- Needed: 8,000 a year. The piece joins a mower's front caster wheel to its swivel stem.
- Datum: the swivel axis, x rearward, z from the ground.
- Wheel: 70 across, centred at x 21, z 35. It is 62.6 mm wide over its dust caps and runs on an 8 mm axle.
- Stem: 7.95 mm with a knurl, pressed in from below; its head is 14 across and 2 high. It must not turn in this piece.
- The inner ring of the lower swivel bearing, 12.5 across, rests on this piece at z 80. The housing round it ends at z 80 and must not be touched.
- With the stem in place, a screwdriver must still reach up past it to the housing's three screws, at (−12, ±20) and (24, 0).
- Load: at worst 80 N up through the wheel. Mud, wet grass, stones.

The fork is moulded in PA6-GF30, which is stiff and doesn't rust.

The legs stand 63.1 mm apart at the axle, about 0.2 mm clear of each dust cap, and are 4.4 mm thick there. A crown 4.5 mm thick joins them 3 mm above the wheel. Each leg lifts with 40 N, 28 mm out from the stem's boss. On a section 19.4 × 4.5 mm that is 1,120/65 = 17 MPa in bending, to which the wheel's trail adds some twist.

A low hoop in front ties the legs together near axle height, so a side knock doesn't bend one alone. It stays 28 mm above the ground.

A 12 mm boss rises to z 80 and meets only the bearing's inner ring. Its 7.93 mm hole grips the stem's knurl. The crown's front is cut back to x −7 for the screwdriver.

The legs' edges lean 3°, because the mould parts along them. Two slides core the 8.2 mm axle holes in line.

The model, in CadQuery:

```python
"""Caster fork."""

import math
import cadquery as cq

DRAFT = math.tan(math.radians(0.6))
TRAIL = 21
CASTER_R = 35
FORK_SIDE = [(-8.8, 77.5, 1.5), (12.4, 77.5, 1.5), (14.1, 46, 5), (35, 43, 5), (37, 32, 0), (33, 22.5, 6), (14, 22.5, 15), (-6, 28.5, 30), (-39.8, 28.5, 1.5), (-40, 32, 0), (-39.8, 35, 1.5), (-11.2, 35, 8)]  # the legs' edges lean 3 degrees
FORK_PLAN, FORK_GAP = [(-40.5, 36, 8), (40, 36, 1)], [(-34, 31.7, 3), (50, 31.7, 1)]
FORK_PARTING, CROWN_Z, CROWN_TOP, CROWN_FRONT = 32, 73, 77.5, -7
PIN_D = 8
STEM_D = 7.95
SOCKET_Z = 80


def whole(plan):
    """A closed plan from its right half."""
    return plan + [(x, -y, r) for x, y, r in reversed(plan) if y]


def outline(workplane, corners, inset=0, least=0.5):
    """A rounded polygon, drawn in by inset all round; no radius shrinks under least."""
    points = [cq.Vector(x, y) for x, y, _ in corners]
    hand = math.copysign(1, sum(a.cross(b).z for a, b in zip(points, points[1:] + points[:1])))
    sides = []
    for a, b in zip(points, points[1:] + points[:1]):
        way = (b - a).normalized()
        out = cq.Vector(way.y, -way.x) * hand
        sides.append((a - out * inset, way))
    bends = []
    for (a, u), (b, v), (_, _, radius) in zip(sides[-1:] + sides[:-1], sides, corners):
        corner = a + u * ((b - a).cross(v).z / u.cross(v).z)
        turn = math.atan2(u.cross(v).z, u.dot(v))
        radius = radius and max(radius - inset * math.copysign(1, turn * hand), least)
        reach = radius * math.tan(abs(turn) / 2)
        middle = corner + (v - u).normalized() * (radius * (1 / math.cos(turn / 2) - 1))
        bends.append((corner - u * reach, middle, corner + v * reach, radius))
    drawing = workplane.moveTo(bends[0][0].x, bends[0][0].y)
    for (_, middle, end, radius), following in zip(bends, bends[1:] + bends[:1]):
        if radius:
            drawing = drawing.threePointArc((middle.x, middle.y), (end.x, end.y))
        drawing = drawing.lineTo(following[0].x, following[0].y)
    return drawing.close()


def tapered(corners, *levels):
    """A drafted body through levels (z, inset) of one plan."""
    wires = [outline(cq.Workplane("XY", origin=(0, 0, z)), corners, inset).val() for z, inset in levels]
    return cq.Workplane(obj=cq.Solid.makeLoft(wires, True))


def fork_gap():
    """The room between the fork's legs."""
    return tapered(whole(FORK_GAP), (20, 0), (CROWN_Z, 0.55))


fork = outline(cq.Workplane("XZ", origin=(0, 40, 0)), FORK_SIDE).extrude(80)
fork = fork.intersect(tapered(whole(FORK_PLAN), (20, 0.15), (FORK_PARTING, 0), (CROWN_TOP + 1, 0.5)))
fork = fork.cut(fork_gap())

# lets a screwdriver reach the front two screws of the bearing's housing
depth = CROWN_TOP - (CROWN_Z - 1)
length, width = CROWN_FRONT + 20, 60
recess = (
    cq.Workplane("XY", origin=((CROWN_FRONT - 20) / 2, 0, CROWN_Z - 1))
    .rect(length, width)
    .workplane(offset=depth)
    .rect(length + 2 * depth * DRAFT, width + 2 * depth * DRAFT)
    .loft(ruled=True)
)
fork = fork.cut(recess)

# bears on the lower bearing's inner ring
post = (
    cq.Workplane("XZ")
    .polyline([(0, CROWN_TOP), (12 / 2 + (SOCKET_Z - CROWN_TOP) * DRAFT, CROWN_TOP), (12 / 2, SOCKET_Z), (0, SOCKET_Z)])
    .close()
    .revolve(360, (0, 0, 0), (0, 1, 0))
)
fork = fork.union(post)

# grips the knurl of the stem
stem = cq.Workplane("XY", origin=(0, 0, CROWN_Z)).circle((STEM_D - 0.02) / 2).extrude(SOCKET_Z - CROWN_Z)
fork = fork.cut(stem)

pin = cq.Workplane("XZ", origin=(TRAIL, 40, CASTER_R)).circle((PIN_D + 0.2) / 2).extrude(80)
fork = fork.cut(pin)

result = fork
```
